A small air cylinder raises and lowers the head of a wafer robot. This part ties the cylinder's rod to the head's bottom plate. The rod must be able to pull the plate down, yet must not fight the two guide rods that steer it.

The 6 mm rod ends in an M3 thread, 9.5 mm deep. On its end lies a washer of 9 × 0.8 mm, and the plate rests on that. Here the plate has a web 3 mm thick with a 6.2 mm hole. Above the web is a round room, 12 mm across and 5 mm deep, closed by a lid.

Rod and hole can be 0.25 mm out of line in any direction. Height errors add up to 0.12 mm. The pull is 85 mm² × 0.7 MPa, about 60 N. The unit stands in clean, filtered air. We need 300 a year.

The rod pushes up through its washer, so this part only has to pull down and let the plate shift sideways. A headed collar does both. It is turned from 303 stainless, which needs no coating in clean air.

- **Neck, 5.6 mm across:** in the 6.2 mm hole it can move 0.3 mm each way, and 0.25 is asked.
- **Neck, 3.2 mm long:** that is 0.2 more than the web. The screw clamps the collar hard against the washer while the plate stays free. With 0.12 mm of error, 0.08 is left.
- **Head, 11 mm across:** it has 0.5 mm all round in its room, so the neck sets the limit. It bears on the ring between 6.2 and 11 mm, which is 65 mm²: 60 / 65 = 0.9 MPa.
- **Height, 7 mm:** the M3 screw is countersunk, so nothing stands above the head, and 1 mm stays free under the lid.

The part in CadQuery (millimetres):

```python
"""Float collar."""

import cadquery as cq

CLEAR = {2.5: 2.9, 3: 3.4, 4: 4.5, 5: 5.5}
FLOAT_WEB = 3
FLOAT_NECK = 5.6
FLOAT_HEAD = 11
FLOAT_H = 7
FLOAT_END_PLAY = 0.2  # between the collar and the lift plate, whose load keeps it down on the washer

neck = FLOAT_WEB + FLOAT_END_PLAY
collar = (
    cq.Workplane("XY")
    .circle(FLOAT_NECK / 2)
    .extrude(neck)
    .faces(">Z")
    .workplane()
    .circle(FLOAT_HEAD / 2)
    .extrude(FLOAT_H - neck)
    .faces(">Z")
    .workplane()
    .cskHole(CLEAR[3], 2.24 * 3, 90)
)

result = collar
```
